House vacuum (635 mm Hg) enters a robot at its base, passes a valve, is watched by a switch and leaves by a tube. Make the piece that joins these four and also carries the connector panel.

Datum: base's top face, x outward from the robot's axis.
- Inlet: M5 fitting facing outward at x = 110.8, y = −10.5, height 17.
- Valve on top, at height 33: supply port (78, −10.5), work port (78, −4.5), M2.5 screws at (78, −16) and (78, 1).
- Switch: M5 stud facing inward, y = 8, height 8.
- Outlet: M5 fitting toward −y, x = 78, height 8.
- Panel against the plane x = 110.8: M4 screws at y = ±14, heights 6 and 28. Plugging in pushes it with some 100 N at height 104.
- Base: M4 screws from beneath at (92, 14) and (90, −3).
- An M4 earth screw somewhere on top.

300 a year.

One block of 6061-T6, 42.8 × 40 × 33 mm, serves as pipework and bracket. Each passage is a straight hole from a face, and each 4.2 mm bore takes its M5 thread at the mouth, so nothing has to be plugged.

The inlet runs at height 17 and the outlet's gallery at height 8. That leaves 4.8 mm of metal between them, and only the valve connects the two. Its supply port goes down 16 mm to the inlet; its work port goes down 25 mm to the gallery and passes the inlet with 2.6 mm of wall. The switch's hole meets the gallery near its far end, so it reads what the paddle gets.

A push of 100 N at the top connector tips the panel about the block's upper edge: 100 × 71/27 = 260 N, shared by the two lower M4 screws. Their holes have 10 mm of thread.

The galleries are drilled in a jig. The earth screw's thread stops above the inlet.

The part in CadQuery (millimetres):

```python
"""Vacuum manifold."""

import math
import cadquery as cq

BASE_T = 13
INLET_Y = -10.5
INLET_Z = 30
PANEL_X = 117.3
PANEL_T = 8
PANEL_WALL = 1.5
PANEL_FRONT = PANEL_X + PANEL_WALL
PANEL_SCREWS = [(s * 14, z) for z in (19, 41) for s in (1, -1)]
MANIFOLD_XS, MANIFOLD_W, MANIFOLD_TOP, GALLERY_X, GALLERY_Z, SWITCH_Y, VALVE_PORT_Y = (68, PANEL_FRONT - PANEL_T), 40, 46, 78, 21, 8, -4.5
MANIFOLD_SCREWS, VALVE_SCREWS, MANIFOLD_EARTH = [(92, 14), (90, -3)], [(GALLERY_X, -16), (GALLERY_X, 1)], (91, -13)
THREADS = {2.5: (0.45, 2.05), 4: (0.7, 3.3), 5: (0.8, 4.2)}
DRILL_POINT = 140
UP = (0, 0, 1)
DOWN = (0, 0, -1)
OUT = (1, 0, 0)
IN = (-1, 0, 0)
LEFT = (0, 1, 0)


def level(z, points):
    return [(x, y, z) for x, y in points]


def facing(points, way):
    """A place at each point, with its -z along the way in which a drill or screw goes."""
    return [cq.Plane(origin=p, normal=tuple(-c for c in way)).location for p in points]


def drilled(at, way, d, depth, thread=0, tap_depth=0):
    top = (thread or d) / 2
    wall = [(top, 0)]
    wall += [(top, -tap_depth), (d / 2, -tap_depth)] if thread else []
    wall += [(d / 2, -depth)]
    point = d / 2 / math.tan(math.radians(DRILL_POINT / 2))
    drill = (
        cq.Workplane("XZ")
        .polyline([(0, 0), *wall, (0, -depth - point)])
        .close()
        .revolve(360, (0, 0, 0), (0, 1, 0))
        .val()
    )
    return cq.Workplane("XY").newObject([drill.moved(place) for place in facing(at, way)])


def tapped(at, way, m, depth):
    pitch, core = THREADS[m]
    return drilled(at, way, core, depth + 2 * pitch, thread=m, tap_depth=depth)


top, inlet, gallery = (z - BASE_T for z in (MANIFOLD_TOP, INLET_Z, GALLERY_Z))
core = THREADS[5][1]

result = (
    cq.Workplane("XY", origin=(MANIFOLD_XS[0], 0, 0))
    .box(MANIFOLD_XS[1] - MANIFOLD_XS[0], MANIFOLD_W, top, centered=(False, True, False))
    .cut(drilled([(MANIFOLD_XS[1], INLET_Y, inlet)], IN, core, MANIFOLD_XS[1] - GALLERY_X + 2, thread=5, tap_depth=6))
    .cut(drilled([(GALLERY_X, -MANIFOLD_W / 2, gallery)], LEFT, core, MANIFOLD_W / 2 + SWITCH_Y + 3, thread=5, tap_depth=6))
    .cut(drilled([(MANIFOLD_XS[0], SWITCH_Y, gallery)], OUT, core, GALLERY_X - MANIFOLD_XS[0] - 0.5, thread=5, tap_depth=6))
    .cut(drilled([(GALLERY_X, INLET_Y, top)], DOWN, 2.5, top - inlet))  # supply port of the valve
    .cut(drilled([(GALLERY_X, VALVE_PORT_Y, top)], DOWN, 2.5, top - gallery))  # its work port
    .cut(tapped(level(top, VALVE_SCREWS), DOWN, 2.5, 7))
    .cut(tapped([(MANIFOLD_XS[1], y, z - BASE_T) for y, z in PANEL_SCREWS], IN, 4, 10))
    .cut(tapped(level(top, [MANIFOLD_EARTH]), DOWN, 4, 8.5))
    .cut(tapped(level(0, MANIFOLD_SCREWS), UP, 4, 12))
)
```
